This link of a small robot arm turns on the waist and carries the upper arm. Datum: waist axis at counter level; x rearward, y across, z up.

- Waist gear: face at z 170, 68 mm spigot, eight M4 on an 82 mm circle, 4 mm pin.
- Fixed lip below: radius 76.5 to 79.5, top at z 158.
- Hold a 12 mm stop pin at y −61, down to z 139; 9 kN sideways.
- Arm pivot along y at z 280. Gear output at y 22: six M5 and a 4 mm pin on a 27 mm circle, 14 mm centring bush, 63 mm gear body outside it. Bearing 42 × 7 from y −40.
- Arm cheeks turn ±120° outside y ±42; the arm's box passes 54 mm from the pivot.
- Arm stop: below the pivot when the arm is upright, radius 26 to 42, 22 mm across its two polyurethane pads, tip at y −28; 6.7 kN.
- A hand must guide a 12 mm harness from waist to pivot.
- Brackets: two M4, 15 apart, at z 182, y ±83.
- Peak 70 N m; beer splashes; 1,000 a year.

The link must be hollow for the harness, yet hold seats facing five ways. I sand-cast it in A356 over one core, with 4.5 mm walls, then mill the seats and paint it. Milled from solid, most of the block would become chips.

The head is 80 mm wide and 50 mm in radius, which leaves 2 mm to each cheek and 4 mm to the arm's box. A 6 mm web takes the gear output. Its centring bore and the bearing seat are both cut from the bearing side, in one set-up, so they line up.

The wall on that side is 18 mm thick, because the stop runs in a groove 14 mm deep and 4 mm must remain under it. The groove's floor clears the stop's tip by 2 mm.

Underneath, a recess clears the fixed lip by 1 mm. The stop pin sits 25 mm deep in its own boss. A 44 mm square hole in the back of the neck lets fingers reach the harness.

The part in build123d (millimetres):

```python
"""Shoulder."""

import math
from collections import namedtuple
from functools import cache
from itertools import count
from build123d import *

SHOULDER_HEIGHT = 280
LIMITS = {"J1": (-160, 160), "J2": (-120, 120), "J3": (19, 160), "J4": (-160, 160), "J5": (-120, 120), "J6": (-360, 360)}
WALL = 4.5
DRAFT = 1.5
STOCK, SKIM = 2, 1.5  # machining stock on large and on small faces
PRESS = 0.01
LEAD_IN = 0.5
SEAT_PLAY = 0.01
SHIM = 0.5  # the support bearing's seat is this much deeper than the bearing, which floats: no shim goes in
KEY = 2
KEY_IN_HUB = 1
PITCH = {2.5: 0.45, 3: 0.5, 4: 0.7, 5: 0.8, 6: 1, 8: 1}
CLEARANCE = {2.5: 2.9, 3: 3.4, 4: 4.5, 5: 5.5, 6: 6.6}
GLAND = (1.5, 0.8)  # a face groove that squeezes a 1 mm O-ring by a fifth
RIM_R = 85
DECK_TOP = 136
LIP_TOP = 158
LIP_R = 79.5
LIP_GAP = 1
STOP_R = 61
SHOULDER_FOOT, LINK_HALF = 156, 40
HEAD_R, NECK_R, NECK_X, NECK_Z, SHOULDER_CROWN, SHOULDER_EDGE = 50, 60, 97.5, 224, 2.5, 3
SHOULDER_CONTOUR = [(105, 153, 10), (NECK_X, NECK_Z, -NECK_R), (0, SHOULDER_HEIGHT, HEAD_R), (-NECK_X, NECK_Z, -NECK_R), (-105, 153, 10), (0, 130, 10)]
SKIRT_GABLE = [(100, 140, 20), (88, 243, -80), (0, 180, 27), (-88, 243, -80), (-100, 140, 20), (0, 120, 20)]
SKIRT_FALL, SKIRT_TAPER, SKIRT_EDGE, SKIRT_HEM = 11, 11, 5, 157
SIDE_PAD_Y, SIDE_PAD_Z, SIDE_PAD, SIDE_PAD_HOLES, SIDE_PAD_BACK = 83, 182, (26, 13), 15, 71
RECESS_Y, RECESS_Z, RECESS_WIDE, RECESS_HOLES = 81.5, 165, 9, 11  # under the near pad: two screws blank the holes for a range limiter
BUFFER_PIN = (12, 45)
BUFFER_LONG = 20
BUFFER_BOSS = 25
INDEX_X, INDEX_TOP, INDEX_R = (71, 80), 160, 86.5  # the index lug on the rim
PLUG_Z, PLUG_SEAT = SHOULDER_HEIGHT, 4
PLUG_THREAD, PLUG_BOSS_R, PLUG_RIB = 6, 7, 8  # the rib's thickness includes the wall
HAND_Z, HAND_SEAT, HAND_FRAME, HAND_HOLE, HAND_COVER, HAND_SCREWS = 222, 34.5, 6, (44, 44), (64, 56), (54, 38)  # in the back of the neck
CupGear = namedtuple("CupGear", "d flange circle screw count body reach ring out out_circle out_screw out_count wave wave_wide rim pilot cap seat")
GEAR2 = CupGear(79, 8, 71, 4, 6, 63, 28, 13, 40, 27, 5, 6, 43, 7, 5, 45, 62, 50)
WEB = 6
OUTPUT_PIN_CIRCLE = 27
CENTRING_BORE = 14
HatGear = namedtuple("HatGear", "d flange out_circle spigot long body circle pilot screw count shaft end bore tube tail belt wave post")
GEAR1 = HatGear(90, 18, 82, 68, 34, 70, 60, 50, 4, 8, 32, 30, 21, 18.5, 6, -15.5, 48, 0)
Dog = namedtuple("Dog", "radius angle wide tongue pad corner foot screw screws master")
DOG2 = Dog(34, -90, 16, 10, 14, 2.6, 7, 5, 34, 90)
PAD_THICK = 6
PAD_BULGE = 1.4
PAD_OVERRUN = 0.5
DOG_GROOVE = 14
KNUCKLE_WALL = 18
GAUGE_PIN = 4
GAUGE_CIRCLE = 54
GROOVE_PLAY = 0.5
Bearing = namedtuple("Bearing", "bore d wide shoulder")
B6806 = Bearing(30, 42, 7, 33.8)
J1_OUTPUT = DECK_TOP + GEAR1.long


def side_plane(y):
    """The side view's plane at y."""
    return Plane.XZ.offset(-y)


def across(x=0, z=0, side=1):
    """The plane on the arm's middle whose normal is the line along y through (x, z)."""
    return Plane((x, 0, z), x_dir=(1, 0, 0), z_dir=(0, side, 0))


def along(y=0, z=0, side=1):
    """The plane whose normal is the line along x through (y, z)."""
    return Plane((0, y, z), x_dir=(0, 1, 0), z_dir=(side, 0, 0))


def upright(x=0, y=0, side=1):
    """The plane whose normal is the line along z through (x, y)."""
    return Plane((x, y, 0), x_dir=(1, 0, 0), z_dir=(0, 0, side))


def on_circle(diameter, count, first=0.0):
    turns = [math.radians(first + 360 * k / count) for k in range(count)]
    return [(diameter / 2 * math.cos(turn), diameter / 2 * math.sin(turn)) for turn in turns]


def corners(wide, high):
    return [(x * wide / 2, y * high / 2) for x in (-1, 1) for y in (-1, 1)]


def spans(wide, high):
    return (-wide / 2, wide / 2), (-high / 2, high / 2)


def slope(depth, angle=DRAFT):
    return abs(depth) * math.tan(math.radians(angle))


def contour(circles, inset=0.0):
    """The closed outline round a chain of circles, moved inward by inset."""
    rings = [(Vector(x, y), r - inset) for x, y, r in circles]
    pairs = list(zip(rings, rings[1:] + rings[:1]))
    normals = [math.atan2((b - a).Y, (b - a).X) - math.acos((ra - rb) / (b - a).length) for (a, ra), (b, rb) in pairs]

    def on(ring, angle):
        return ring[0] + Vector(math.cos(angle), math.sin(angle)) * ring[1]

    edges = []
    for k, (ring, following) in enumerate(pairs):
        start, end = normals[k - 1], normals[k]
        turn = (end - start) % math.tau if ring[1] > 0 else -((start - end) % math.tau)
        edges.append(Edge.make_three_point_arc(on(ring, start), on(ring, start + turn / 2), on(ring, end)))
        edges.append(Edge.make_line(on(ring, end), on(following, end)))
    return Wire(edges)


def oblong(u, v, radius):
    """The chain of circles of a rounded rectangle."""
    return [(u[0] + radius, v[0] + radius, radius), (u[1] - radius, v[0] + radius, radius), (u[1] - radius, v[1] - radius, radius), (u[0] + radius, v[1] - radius, radius)]


def prism(circles, start, end, plane=Plane.XY, inset=0.0):
    return Solid.extrude(plane.offset(start) * Face(contour(circles, inset)), plane.z_dir * (end - start))


def lofted(circles, levels, ruled=True):
    """A contour carried across the arm through levels (y, inset)."""
    return Solid.make_loft([side_plane(y) * contour(circles, inset) for y, inset in levels], ruled)


def drafted(circles, half, inset=0.0):
    """A contour as a cast body that is fullest on the parting y = 0."""
    return lofted(circles, [(-half, inset + slope(half)), (0, inset), (half, inset + slope(half))])


def crowned(circles, half, crown, inset=0.0):
    """A contour as a body whose rim is bowed across its width."""
    return lofted(circles, [(-half, inset + crown), (0, inset), (half, inset + crown)], ruled=False)


def block(x=(-400, 400), y=(-400, 400), z=(-400, 400)):
    (x0, x1), (y0, y1), (z0, z1) = sorted(x), sorted(y), sorted(z)
    return Solid.make_box(x1 - x0, y1 - y0, z1 - z0, Plane((x0, y0, z0)))


def spun(profile, plane=Plane.XY):
    """A profile of (radius, height) corners revolved about the plane's normal."""
    return plane * Solid.revolve(Face(Wire.make_polygon([(r, 0, z) for r, z in profile])), 360, Axis.Z)


def rod(radius, start, end, plane=Plane.XY, draft=0.0):
    """A round boss along the plane's normal; it has its radius at end and widens by its draft toward start."""
    return spun([(0, start), (radius + slope(end - start, draft), start), (radius, end), (0, end)], plane)


def oval(a, b, plane):
    """An ellipse of half sizes a and b, in four quarters."""
    square = [(1, 0), (1, 1), (0, 1), (-1, 1), (-1, 0), (-1, -1), (0, -1), (1, -1), (1, 0)]
    points = [plane.from_local_coords((a * (x - y) / math.sqrt(2), b * (x + y) / math.sqrt(2), 0)) for x, y in square]
    return Wire([Edge.make_bezier(*points[k:k + 3], weights=[1, math.sqrt(0.5), 1]) for k in (0, 2, 4, 6)])


Facing = namedtuple("Facing", "name plane u v")
Bore = namedtuple("Bore", "name plane d depth fit points", defaults=(False, [(0, 0)]))
Pocket = namedtuple("Pocket", "name plane u v depth radius")
Slot = namedtuple("Slot", "name plane path wide depth")
Keyway = namedtuple("Keyway", "name plane bore")
Gland = namedtuple("Gland", "name plane bore")
Holes = namedtuple("Holes", "name plane points d depth kind through", defaults=("drill", False))
TAP_RUN_OUT, DRILL_POINT = 3, 0.18  # pitches drilled past a blind thread; height of the point in diameters


def hole_profile(holes):
    r, depth = holes.d / 2, holes.depth
    if holes.through or holes.kind == "spot face":
        return [(0, 0), (r, 0), (r, -depth), (0, -depth)]
    core = round(holes.d - (PITCH[holes.d] if holes.kind == "tap" else 0.2), 2)
    floor = depth + (TAP_RUN_OUT * PITCH[holes.d] if holes.kind == "tap" else 1)
    return [(0, 0), (r, 0), (r, -depth), (core / 2, -depth), (core / 2, -floor), (0, -floor - DRILL_POINT * core)]


def slot_outline(slot):
    """The round-ended outline of a straight or curved slot, on its plane."""
    path, r = slot.path, slot.wide / 2
    left, right = ([path @ t + Vector(0, 0, side * r).cross(path % t) for t in (0, 0.5, 1)] for side in (1, -1))
    flanks = [Edge.make_three_point_arc(*flank) if path.geom_type == GeomType.CIRCLE else Edge.make_line(flank[0], flank[2]) for flank in (left, right[::-1])]
    ends = [Edge.make_three_point_arc(left[2], path @ 1 + (path % 1) * r, right[2]), Edge.make_three_point_arc(right[0], path @ 0 - (path % 0) * r, left[0])]
    return slot.plane * Wire([flanks[0], ends[0], flanks[1], ends[1]])


def removed_by(feature):
    """The solids that a feature takes away."""
    plane = feature.plane
    if isinstance(feature, Facing):
        return [plane * block(feature.u, feature.v, (0, 30))]
    if isinstance(feature, Pocket):
        return [prism(oblong(feature.u, feature.v, feature.radius), -feature.depth, 0, plane)]
    if isinstance(feature, Slot):
        return [Solid.extrude(Face(slot_outline(feature)), plane.z_dir * -feature.depth)]
    if isinstance(feature, Keyway):
        return [plane * block((0, feature.bore / 2 + KEY_IN_HUB), (-KEY / 2, KEY / 2))]
    if isinstance(feature, Gland):
        return [spun(sleeve(feature.bore / 2, feature.bore / 2 + GLAND[0], -GLAND[1], 0), plane)]
    if isinstance(feature, Holes):
        profile = hole_profile(feature)
    else:
        r = feature.d / 2
        mouth = [(r + LEAD_IN, 0), (r, -LEAD_IN)] if feature.fit else [(r, 0)]
        profile = [(0, 0), *mouth, (r, -feature.depth), (0, -feature.depth)]
    return [plane * Pos(u, v) * spun(profile) for u, v in feature.points]


def machine(features):
    """Cuts faces, bores, pockets and holes from the part that is being built."""
    for feature in features:
        add(removed_by(feature), mode=Mode.SUBTRACT, clean=False)


def sunk(name, plane, d, top, floor, fit=False, points=((0, 0),)):
    """A bore given by the heights of its mouth and floor."""
    return Bore(name, plane.offset(top), d, top - floor, fit, points)


def pin_holes(name, plane, points, d, depth, through=False, tight=True):
    """Reamed holes for dowels, which are pressed into the tight ones."""
    return Holes(name, plane, points, d - 2 * PRESS * tight, depth, "ream", through)


def turned_by(plane, angle):
    return Plane(plane.location * Rot(Z=angle))


def dog_groove_features(joint, flank, dog, turns):
    """The groove for the fork's turns. Its flat ends meet the pads, and leave them room to bulge."""
    face, room = dog.tongue / 2 + PAD_THICK, PAD_BULGE * dog.pad / 2
    inner, outer = dog.radius - dog.wide / 2 - GROOVE_PLAY, round(math.hypot(dog.radius + dog.pad / 2, face) + GROOVE_PLAY)
    start, end, beyond = dog.angle + min(turns) - PAD_OVERRUN, dog.angle + max(turns) + PAD_OVERRUN, math.degrees((face - room - 1) / dog.radius)
    return [
        Slot(f"{joint} stop groove", flank, Edge.make_circle((inner + outer) / 2, start_angle=start - beyond, end_angle=end + beyond), outer - inner, DOG_GROOVE),
        *[Pocket(f"{joint} stop face", turned_by(flank, angle), (dog.radius - room, dog.radius + room), sorted((side * face, side * (face - room - dog.corner))), DOG_GROOVE, dog.corner)
          for side, angle in ((-1, start), (1, end))],
        pin_holes(f"{joint} gauge hole", flank, on_circle(GAUGE_CIRCLE, 1, dog.angle + 90 + dog.master), GAUGE_PIN, 6, tight=False),
    ]


def support_features(joint, flank, bearing, deep, proud=0):
    """The near flank of the link between the cheeks: the way to its web, and the bearing seat."""
    return [Bore(f"{joint} web", flank, bearing.d - 3.5, deep), Bore(f"{joint} support bearing seat", flank, bearing.d + SEAT_PLAY, bearing.wide + SHIM - proud, True)]


def knuckle_features(joint, x, z, gear, dog, turns):
    """The web for a reducer's output. Its centring bore and pin hole are cut from the near side, in line with the support bearing."""
    far, near, face = across(x, z), across(x, z, -1), gear.seat - gear.reach
    return [
        sunk(f"{joint} output face", far, gear.out + 10, face + STOCK, face),
        Holes(f"{joint} output screws", far.offset(face), on_circle(gear.out_circle, gear.out_count), CLEARANCE[gear.out_screw], WEB + STOCK, through=True),
        Bore("bearing boss", near.offset(LINK_HALF + STOCK), B6806.d + 12, STOCK),
        *support_features(joint, near.offset(LINK_HALF), B6806, LINK_HALF + face - WEB),
        *dog_groove_features(joint, near.offset(LINK_HALF), dog, turns),
        Bore(f"{joint} centring bore", near.offset(WEB - face), CENTRING_BORE, WEB + 0.5, True),
        pin_holes(f"{joint} output pin", near.offset(WEB - face), on_circle(OUTPUT_PIN_CIRCLE, 1, -90), 4, WEB, True, False),
    ]


def side_pad(side):
    pad = across(0, SIDE_PAD_Z, side)
    return Solid.make_loft([oval(SIDE_PAD[0] / 2 + grown, SIDE_PAD[1] / 2 + grown, pad.offset(y)) for y, grown in ((SIDE_PAD_Y - 12, 1), (SIDE_PAD_Y + SKIM, 0))])


@cache
def shoulder_body(inset=0.0):
    """The waisted column, and the gabled skirt that spreads from its flanks to the tapered rim."""
    column = crowned(SHOULDER_CONTOUR, LINK_HALF - inset, SHOULDER_CROWN, inset)
    if not inset:
        column = column.fillet(SHOULDER_EDGE, [edge for edge in column.edges() if edge.bounding_box().size.Y < 0.1])
    root, foot, top = LINK_HALF - 6 - inset, SHOULDER_FOOT - 12, SHOULDER_HEIGHT + 2 * HEAD_R
    rim = [(0, foot), (RIM_R - inset, foot), (RIM_R - inset, SKIRT_HEM), (RIM_R - inset - slope(top - SKIRT_HEM, SKIRT_TAPER), top), (0, top)]
    body = (column & spun(rim)).solid()
    for side in (1, -1):
        skirt = (lofted(SKIRT_GABLE, [(side * root, inset - 1), (side * 90, inset - 1 + slope(90 - root, SKIRT_FALL))]) & spun(rim)).solid()
        wall = skirt.faces().filter_by(GeomType.CONE).sort_by(SortBy.AREA)[-1]
        eaves = [edge for edge in wall.edges() if side * edge.center().Y > root + 0.1 and edge.center().Z > foot + 0.1]
        body = body.fuse(skirt if inset else skirt.fillet(SKIRT_EDGE, eaves).fuse(side_pad(side)))
    return (body & block(z=(SHOULDER_FOOT - STOCK - inset, top))).solid()


J2_FACE = GEAR2.seat - GEAR2.reach
HEM_ROOF = LIP_TOP + LIP_GAP
BUFFER_HOLE = BUFFER_PIN[1] - BUFFER_LONG


@cache
def shoulder_casting():
    head, near, back = across(0, SHOULDER_HEIGHT), across(0, SHOULDER_HEIGHT, -1), along(0, HAND_Z)
    with BuildPart() as room:
        add(shoulder_body(WALL))
        # the floor with its ring for the J1 reducer, the boss of the J1 stop pin, and the metal behind the pads and the recess
        floor = [(GEAR1.spigot / 2 - STOCK, -SKIM), (GEAR1.d / 2 + 1, -SKIM), (GEAR1.d / 2 + 3, 1.5), (RIM_R, 1.5), (RIM_R, 7), (GEAR1.spigot / 2 - STOCK, 7)]
        add(spun(floor, Plane.XY.offset(J1_OUTPUT)), mode=Mode.SUBTRACT)
        add(rod(BUFFER_BOSS / 2, HEM_ROOF - SKIM, HEM_ROOF + BUFFER_HOLE + 2, upright(0, -STOP_R)), mode=Mode.SUBTRACT)
        add([block((-12, 12), (side * SIDE_PAD_BACK, side * 90), (foot, NECK_Z)) for side, foot in ((1, J1_OUTPUT + 3), (-1, HEM_ROOF - 1))], mode=Mode.SUBTRACT)
        # the boss of the inspection plug, the web for the J2 output, and the wall for the support bearing and the stop groove
        add(rod(PLUG_BOSS_R, HEAD_R, HEAD_R - PLUG_SEAT - PLUG_THREAD, along(0, PLUG_Z, -1), 10), mode=Mode.SUBTRACT)
        add(rod(HEAD_R - 1, J2_FACE - WEB - SKIM, 60, head), mode=Mode.SUBTRACT)
        add(rod(HEAD_R - 3, 60, LINK_HALF - KNUCKLE_WALL, near), mode=Mode.SUBTRACT)
        # the rib that feeds the plug's boss from the web as the casting freezes
        add(block((-HEAD_R, PLUG_RIB - HEAD_R), (0, J2_FACE), (PLUG_Z - PLUG_BOSS_R, PLUG_Z + PLUG_BOSS_R)), mode=Mode.SUBTRACT)
        # the frame of the hand hole
        frame, opening = oblong(*spans(2 * LINK_HALF, HAND_COVER[1] + 10), 3), oblong(*spans(HAND_HOLE[0] - 3, HAND_HOLE[1] - 3), 6)
        add(prism(frame, HAND_SEAT - HAND_FRAME, RIM_R, back).cut(prism(opening, 0, 2 * RIM_R, back)), mode=Mode.SUBTRACT)
    with BuildPart() as casting:
        add(shoulder_body())
        add(drafted(oblong(INDEX_X, (SHOULDER_FOOT - 1, INDEX_TOP + 1), 2), HEAD_R) & rod(INDEX_R, 0, NECK_Z) & block(y=(-RIM_R, 0)))
        add(rod(B6806.d / 2 + WALL, LINK_HALF - 1, LINK_HALF + SKIM, near, 10))
        add(room.part, mode=Mode.SUBTRACT)
        add(rod(HEAD_R - SHOULDER_CROWN - WALL, 60, J2_FACE - 0.5, head, DRAFT), mode=Mode.SUBTRACT)
        add(rod(GEAR2.out / 2 + 3, J2_FACE - 1, J2_FACE + SKIM, head, 10))
        add(rod(BUFFER_PIN[0] / 2 - SKIM, SHOULDER_FOOT, HEM_ROOF + BUFFER_HOLE + 3, upright(0, -STOP_R)), mode=Mode.SUBTRACT)
        add(rod(B6806.d / 2 - 3.5, 0, 60, near), mode=Mode.SUBTRACT)
    return casting.part


def shoulder_features():
    under, front, recess = upright(side=-1), along(0, PLUG_Z, -1), across(0, RECESS_Z, -1).offset(RECESS_Y)
    hand = along(0, HAND_Z).offset(HAND_SEAT)
    features = [
        Facing("foot", under.offset(-SHOULDER_FOOT), (-87, 87), (-87, 87)),
        Bore("J1 output seat", under.offset(STOCK - J1_OUTPUT), GEAR1.d + 6, STOCK),
        Bore("J1 output pilot", under.offset(-J1_OUTPUT), GEAR1.spigot, 7.5, True),
        Holes("J1 output screws", under.offset(-J1_OUTPUT), on_circle(GEAR1.out_circle, GEAR1.count, 22.5), GEAR1.screw, 7, "tap", True),
        pin_holes("J1 output pin", under.offset(-J1_OUTPUT), on_circle(GEAR1.out_circle, 1), GEAR1.screw, 7, True, False),
        sunk("room for the base's lip", under, 2 * (LIP_R + LIP_GAP + 0.1), -SHOULDER_FOOT, -HEM_ROOF),
        Bore("J1 stop pin", upright(0, -STOP_R, -1).offset(-HEM_ROOF), BUFFER_PIN[0] - 3 * PRESS, BUFFER_HOLE, True),
        *knuckle_features("J2", 0, SHOULDER_HEIGHT, GEAR2, DOG2, LIMITS["J2"]),
        Pocket("hand hole seat", hand.offset(12), *spans(HAND_COVER[0] + 1, HAND_COVER[1] + 1), 12, 6.5),
        Pocket("hand hole", hand, *spans(*HAND_HOLE), HAND_FRAME + 0.5, 6.5),
        Holes("hand hole screws", hand, corners(*HAND_SCREWS), 3, HAND_FRAME + 1.5, "tap"),
        Slot("recess", recess.offset(4), Edge.make_line(*on_circle(RECESS_HOLES, 2)), RECESS_WIDE, 4),
        Holes("recess screws", recess, on_circle(RECESS_HOLES, 2), 3, 9, "tap"),
        sunk("inspection plug seat", front, 9, HEAD_R + 1, HEAD_R - PLUG_SEAT),
        Holes("inspection plug", front.offset(HEAD_R - PLUG_SEAT), [(0, 0)], 4, PLUG_THREAD, "tap", True),
    ]
    for side in (1, -1):
        pad = across(0, SIDE_PAD_Z, side)
        features.append(Pocket("accessory pad", pad.offset(SIDE_PAD_Y + 5), (-15, 15), (-8, 8), 5, 6.5))
        features.append(Holes("accessory holes", pad.offset(SIDE_PAD_Y), on_circle(SIDE_PAD_HOLES, 2), 4, 7, "tap"))
    return features


def sleeve(inner, outer, bottom, top):
    return [(inner, bottom), (outer, bottom), (outer, top), (inner, top)]


with BuildPart() as shoulder:
    add(shoulder_casting())
    machine(shoulder_features())

result = shoulder.part
```
